- Tall, swept, toothed fin for a toy fish; the same piece stands on the back and on the tail.
- Mount: an upright round bar, 3.2 mm across, that rises 6 mm above the seat.
- Seat on the back: a rib 1.3 mm wide, from 2.4 to 4.5 mm in front of the bar's axis. On the tail: a flat face round the bar.
- It should turn under a finger, stay as set, and pull off with 2 to 25 N, so that a knock does not break it.
- Pushed home with 25 N, straight down over the bar.
- Height above the seat: under 45 mm. No sharp points; children handle it.
- It should weigh little, since it stands high on a light figure.
- 200,000 a year.

A solid wedge of this size would sink in the mould and make the figure top-heavy. So the fin is a swept rib, up to 6.6 mm thick, with a web of 1.3 mm. It stands 35 mm high and ends in a ball of 1.2 mm radius; the cusps of the scalloped rear edge are rounded to the same radius. Four round beads make the teeth in front.

The root is a barrel, 6.2 mm across, with a socket 6 mm deep. It is slit toward the rear, and the slit runs on 3.5 mm past the floor, so two jaws spring on the bar. Their ribs are 0.08 mm tight. I expect a pull of about 10 N, to be tested; with the tightest bars the slit's corners may yield. On the back, the web's front corner reaches 4.5 mm forward and rests on the seat's rib; on the tail, the barrel's end rests on the flat face.

It is ABS, parted in the fin's own plane, with one slide for the socket and a pin gate on the rib at its thickest.

The part in CadQuery (millimetres):

```python
"""Blade. Dorsal fin and tail, about the mouth of its clip: x runs back and y up."""

import math

import cadquery as cq

PLAY = 0.2
ARM, BAR_D = 1.8, 3.2
WALL = 1.3
DRAFT = 0.6
EASE = 0.12
GRIP = 0.08
LAND = 2.4
RIB_W = 1
SLIT_W = 1.1
OPEN = 4.6
CLIP_HINGE, CLIP_SLIT = 2.1, 3.5                     # clip for a bar: how far its slot reaches toward -x, and how far its slit runs on behind the floor
RIB_REACH = 4.5
BLADE_ROWS = [(5.5, 0, 2.5, 2.8), (9, 0.6, 2.3, 3.3), (14, 2.4, 2.2, 3.2), (19, 5.2, 2.1, 3), (25, 9.6, 1.8, 2.6), (30, 14, 1.5, 2), (34, 18, 1, 1.1)]
BLADE_TEETH, TOOTH_D = [(0.1, 4.2), (0.33, 3.4), (0.6, 3), (0.85, 2.4)], 2
WEB_T, TIP_R, ROOT_D, ROOT_H, BAR_SOCKET = 1.3, 1.2, 6.2, 7, 6
LEADING_EDGE = [(-RIB_REACH, 0), (-2.4, 14), (5.9, 25), (17.4, 34.5)]
TRAILING_EDGE, SCALLOP = [(18.7, 33.6), (18.5, 23), (15, 13), (1.5, 11)], 1.2


def clip(depth):
    """Cutter for the socket of a bar that is slit toward +x, so that its two jaws spring.
    The ribs stand on a straight land, and the mouth is drafted."""
    floor = cq.Workplane("XZ", origin=(0, depth, 0))
    section = (
        cq.Sketch()
        .push([((OPEN - CLIP_HINGE) / 2, 0)])
        .rect(CLIP_HINGE + OPEN, ARM + EASE)
        .reset()
        .vertices()
        .fillet(0.5)
        .reset()
        .circle((BAR_D + EASE) / 2)
        .clean()
    )
    land = floor.placeSketch(section).extrude(LAND)
    mouth = floor.workplane(offset=LAND).placeSketch(section).extrude(depth - LAND, taper=-DRAFT)
    ribs = (
        floor.rect(RIB_W, BAR_D + WALL).extrude(LAND)
        .cut(floor.circle((BAR_D - GRIP) / 2).extrude(LAND))
    )
    slit_l = OPEN + BAR_D / 2 - PLAY
    slit = (
        floor.center(OPEN - slit_l / 2, 0)
        .rect(slit_l, SLIT_W)
        .extrude(-CLIP_SLIT)
        .edges("|Y")
        .fillet(0.5)
    )
    return land.union(mouth).cut(ribs).union(slit)


def bead(plane, d, length):
    """A rod along x of the plane, with round ends."""
    r, end = d / 2, length / 2
    c, k = end - r, r * math.sqrt(0.5)
    return (
        cq.Workplane(plane)
        .moveTo(-end, 0)
        .threePointArc((-c - k, k), (-c, r))
        .lineTo(c, r)
        .threePointArc((c + k, k), (end, 0))
        .close()
        .revolve(360, (0, 0, 0), (1, 0, 0))
    )


def vane(rows, leading, trailing, *root):
    """A fin drawn from the side: a scalloped web on a swept rib, which ends in a ball. root: the corners that close its outline."""
    outline = cq.Workplane("XY").spline(leading).lineTo(*trailing[0])
    for point in trailing[1:]:
        outline = outline.sagittaArc(point, -SCALLOP)
    for corner in root:
        outline = outline.lineTo(*corner)
    web = outline.close().extrude(WEB_T / 2, both=True)
    cusps = [web.edges(cq.selectors.NearestToPointSelector((x, y, 0))).val() for x, y in trailing[1:-1]]
    web = web.newObject(cusps).fillet(TIP_R)

    sections = [
        cq.Workplane("XZ", origin=(back, high, 0)).ellipse(chord, thick).val()
        for high, back, chord, thick in rows
    ]
    rib = cq.Workplane(obj=cq.Solid.makeLoft(sections))
    high, back = rows[-1][:2]
    ball = cq.Workplane("XY", origin=(back, high, 0)).sphere(TIP_R)
    return web.union(rib).union(ball)


edge = cq.Workplane("XY").spline(LEADING_EDGE).val()
blade = vane(BLADE_ROWS, LEADING_EDGE, TRAILING_EDGE, (0, 0))
root = cq.Workplane("XZ").circle(ROOT_D / 2).extrude(-ROOT_H).edges(">Y").fillet(1)
blade = blade.union(root)
for share, length in BLADE_TEETH:
    plane = cq.Plane(origin=edge.positionAt(share), xDir=edge.tangentAt(share), normal=(0, 0, 1))
    blade = blade.union(bead(plane, TOOTH_D, length))

result = blade.cut(clip(BAR_SOCKET))
```
